Two side members join the base of a sausage stuffer to its gearbox; this is the right one. Piston thrust pulls it lengthwise. Datum: the middle of its inner face, at the base's top. Sizes are (toward the rear, up) in mm.

- Cylinder pins, M10: (0, 139) and (0, 269). The lower takes the thrust, 2 mm inward of the inner face.
- Gearbox, flat against the inner face, M8 bolts: (−10, 363), (−10, 459).
- Shafts, 16 across: (18.2, 423) and (−7.9, 382.7). Their 24 mm bushes end flush with the gearbox's side and must not creep out.
- Covers, 128 deep and up to 480 high, M5 screws: (±52, 359), (±52, 464).
- Base bolts, M8: 18 outward, ±48.
- The crank's arm sweeps past 21 outward.
- Load: 2.9 kN without yielding; 4.3 kN if the outlet is blocked.
- Wet, salty kitchens. 4,000 a year.

The load is tension, so sheet does the job: 2.5 mm 304, laser cut and folded, with no tooling of its own. The width of 128 mm and height of 480 mm follow the covers.

Both side flanges and the foot turn outward, which leaves the inner face flat for the gearbox. The flanges reach 15 mm, clear of the crank's arm. With them the section near the lower gearbox bolts is about 330 mm² after the holes, so 4.3 kN gives 13 MPa.

The foot reaches out 32 mm and is 114 mm wide, with 2.5 mm slots beside it so that its bend does not tear into the flanges. All bends have a 2 mm inside radius.

The shaft holes are 19 mm: 1.5 mm clear round the shaft, yet small enough to cover the 24 mm bush.

The weak spot is the lower pin, which tilts in thin sheet. In 2 mm sheet I estimate local yielding from about 3.4 kN. The 2.9 kN would pass; the 4.3 kN would not, by 0.9 kN. So the sheet is 2.5 mm, with the extra thickness outward. Bending strength grows with the square of the thickness, and the pin's lever to mid-sheet grows from 3 to 3.25 mm: 3.4 × 1.56 × 3 / 3.25 = 4.9 kN. By this estimate the 4.3 kN passes too, by 0.6 kN. The left upright's lower pin takes the same load, so I ask its designer for 2.5 mm sheet as well.

CAD program (CadQuery, mm):

```python
"""Right upright."""

from math import cos, radians, sin
import cadquery as cq

SIDE_T = 2.5  # thinner sheet yields at the lower pin
BASE_Z = 40
BASE_BOLT_X, BASE_BOLT_Y = 101, 48
SPAN, DEPTH, TOP_Z = 166, 128, 520
SIDE_R, FLANGE, FLANGE_R = 2, 15, 18
SOLE_L, SOLE_W = 32, 114
PIVOT_Z = 179
LATCH_Z = 309
SHAFT_HOLE, M10_CLEAR, M8_CLEAR, M5_CLEAR = 19, 10.5, 9, 5.5
SCREW_Y = 52
SCREW_Z = (399, 504)
FAST_Z = 463
MODULE = 1.5
PINION_TEETH = 13
WHEEL_TEETH = 51
SHIFT = 0.3
SLOW_ANGLE = 33
RACK_PITCH_Y = 8
CENTRES = MODULE * (PINION_TEETH + WHEEL_TEETH) / 2
FAST_Y = RACK_PITCH_Y + MODULE * (PINION_TEETH / 2 + SHIFT)
SLOW_Y, SLOW_DZ = FAST_Y - CENTRES * sin(radians(SLOW_ANGLE)), -CENTRES * cos(radians(SLOW_ANGLE))
BOLT_Y, BOLT_DZ = -10, (-60, 36)
UP = (False, True, False)


def channel(width, depth, thickness, radius, height):
    """A U of sheet: the back's outer face on x = 0, the legs toward +x."""
    outer = cq.Workplane().box(depth, width, height, centered=UP).edges("|Z and <X").fillet(radius + thickness)
    inner = (
        cq.Workplane(origin=(thickness, 0, 0))
        .box(depth - thickness, width - 2 * thickness, height, centered=UP)
        .edges("|Z and <X")
        .fillet(radius)
    )
    return outer.cut(inner)


def upright_holes():
    """(y, z, diameter) in the right upright, seen from outside."""
    holes = [(0, z, M10_CLEAR) for z in (PIVOT_Z, LATCH_Z)]
    holes += [(BOLT_Y, FAST_Z + dz, M8_CLEAR) for dz in BOLT_DZ]
    holes += [(y, z, M5_CLEAR) for y in (-SCREW_Y, SCREW_Y) for z in SCREW_Z]
    holes += [(FAST_Y, FAST_Z, SHAFT_HOLE), (SLOW_Y, FAST_Z + SLOW_DZ, SHAFT_HOLE)]
    return [(y, z - BASE_Z, d) for y, z, d in holes]


height, bend = TOP_Z - BASE_Z, SIDE_T + SIDE_R
relief = bend + SIDE_T

# side view of the upright, its flanges cut off at the top
profile = (
    cq.Workplane("XZ")
    .polyline([(0, 0), (FLANGE, 0), (FLANGE, height + bend - FLANGE), (bend, height), (0, height)])
    .close()
    .extrude(DEPTH, both=True)
    .edges("|Y").edges(">X").edges(">Z")
    .fillet(FLANGE_R)
)

# sole, bent out of the back
sole = (
    cq.Workplane("XZ")
    .polyline([(0, 0), (SOLE_L, 0), (SOLE_L, SIDE_T), (SIDE_T, SIDE_T), (SIDE_T, relief), (0, relief)])
    .close()
    .extrude(SOLE_W / 2, both=True)
    .edges("|Y").edges(cq.selectors.NearestToPointSelector((0, 0, 0)))
    .fillet(bend)
    .edges("|Y").edges(cq.selectors.NearestToPointSelector((SIDE_T, 0, SIDE_T)))
    .fillet(SIDE_R)
    .edges("|Z and >X")
    .fillet(SIDE_T)
)

base_bolts = (
    cq.Workplane()
    .pushPoints([(BASE_BOLT_X - SPAN / 2, y) for y in (-BASE_BOLT_Y, BASE_BOLT_Y)])
    .circle(M8_CLEAR / 2)
    .extrude(SIDE_T)
)

part = (
    channel(DEPTH, FLANGE, SIDE_T, SIDE_R, height)
    .intersect(profile)
    .cut(cq.Workplane().box(2 * bend, DEPTH - 2 * bend, relief, centered=(True, True, False)))
    .union(sole)
    .cut(base_bolts)
)
for y, z, d in upright_holes():
    part = part.cut(cq.Workplane("YZ").center(y, z).circle(d / 2).extrude(SIDE_T))

result = part
```
